Five legs radiate from the foot of a pipe stand's upright tube. Under load, diagonal braces push the legs outward, away from the tube. This part ties the legs together from below.

Datum: the tube's axis and the legs' common underside.
- The tube is 42.4 mm outside and 36 mm inside. It ends level with the legs' undersides.
- The legs are 25.4 mm wide, 72° apart, and begin at the tube's wall.
- The worst-loaded leg pulls outward with 7.9 kN.
- Casters swivel below the legs and sweep to 192 mm from the axis.
- Water and cleaning fluid that enter the open tube must be able to leave.
- All joints are permanent. Yearly need: 1,000.

A flat plate welded to all five undersides is the shortest tie between the legs. I use 3 mm S355, laser-cut, tumbled to take off the burrs, and powder-coated with the finished base.

If the plate alone had to take the worst leg's pull over that leg's own width, the stress would be 7,900 / (25.4 × 3) = 104 MPa. That is well under yield, so thicker plate is not needed.

The disc is 140 mm across. It reaches 70 mm from the axis and so runs about 49 mm along each leg beyond the tube, which gives room for a seam on both sides of the leg. It stays far inside the casters' sweep. A 20 mm hole in the middle drains the tube.

The part in CadQuery (millimetres):

```python
"""Bottom disc. Its underside is z = 0; the legs' undersides, the brief's datum, lie on its top at z = 3."""

import cadquery as cq

BOTTOM_D, BOTTOM_T = 140, 3
DRAIN_D = 20

result = (
    cq.Workplane("XY")
    .circle(BOTTOM_D / 2)
    .circle(DRAIN_D / 2)
    .extrude(BOTTOM_T)
)
```
